The open end of a jib arm needs closing, and the same piece has to stop two loose axles from sliding out sideways.

- Datum: the end face and centre line of the arm, a 100 mm square tube.
- The axles are 10 mm thick and 98.5 long, and lie across the tube: one 61 mm back from the end and 22 below centre, the other 29 back and 16 above.
- M5 threads in both side walls: 13 and 124 mm back, 30 above and below centre.
- A rope leaves through the underside 21 mm back; leave that side open.
- A hose reel's lug begins 167 mm back on one side.
- Sideways push of an axle: under 50 N.
- Our press brake can't fold a U deeper than it is wide.
- 80 a year.

One U closes the end with its web and covers both pairs of axle ends with its legs. The axles then have 0.75 mm of play at each side and need no clips.

The legs run 136 mm along the tube, 12 past the rear screws and well short of the reel's lug. That makes a U 142 mm deep and 104 wide, which the brake can't fold. So it is a strip of DC01, 100 mm wide like the tube is high, bent on a bar bender and then drilled in a jig.

At 2 mm thick it holds 50 N easily, with four screws in each leg. The inside is 100 mm wide, to lie flat on the tube. The inside bend radius is 4 mm, and the web stands 4 mm off the tube's end, so the square end stops where the bends begin. The holes are 5.5 mm.

The part in CadQuery (millimetres):

```python
"""Tip cover. It closes the tube and keeps the two axles in.

x runs outward along the arm's centre line, and the tube's end face is at x = 1021; z is up.
"""

import cadquery as cq

CLEAR = {3: 3.4, 4: 4.5, 5: 5.5, 6: 6.6, 8: 9, 10: 11, 12: 13.5, 16: 17.5}  # screw: its clearance hole
TUBE_W = 100
COVER_FROM, COVER_FRONT, COVER_T, COVER_R = 885, 1027, 2, 4
COVER_SCREWS = [(x, z) for x in (897, 1008) for z in (-30, 30)]


def bent_block(length, width, radius):
    """A block as high as the tube, from the cover's open end outward, with its two front edges rounded."""
    return (
        cq.Workplane("XY", origin=(COVER_FROM, 0, 0))
        .box(length, width, TUBE_W, centered=(False, True, True))
        .edges("|Z and >X")
        .fillet(radius)
    )


length = COVER_FRONT - COVER_FROM
screw_holes = (
    cq.Workplane("XZ")
    .pushPoints(COVER_SCREWS)
    .circle(CLEAR[5] / 2)
    .extrude(TUBE_W, both=True)
)

cover = (
    bent_block(length, TUBE_W + 2 * COVER_T, COVER_R + COVER_T)
    .cut(bent_block(length - COVER_T, TUBE_W, COVER_R))
    .cut(screw_holes)
)

result = cover
```
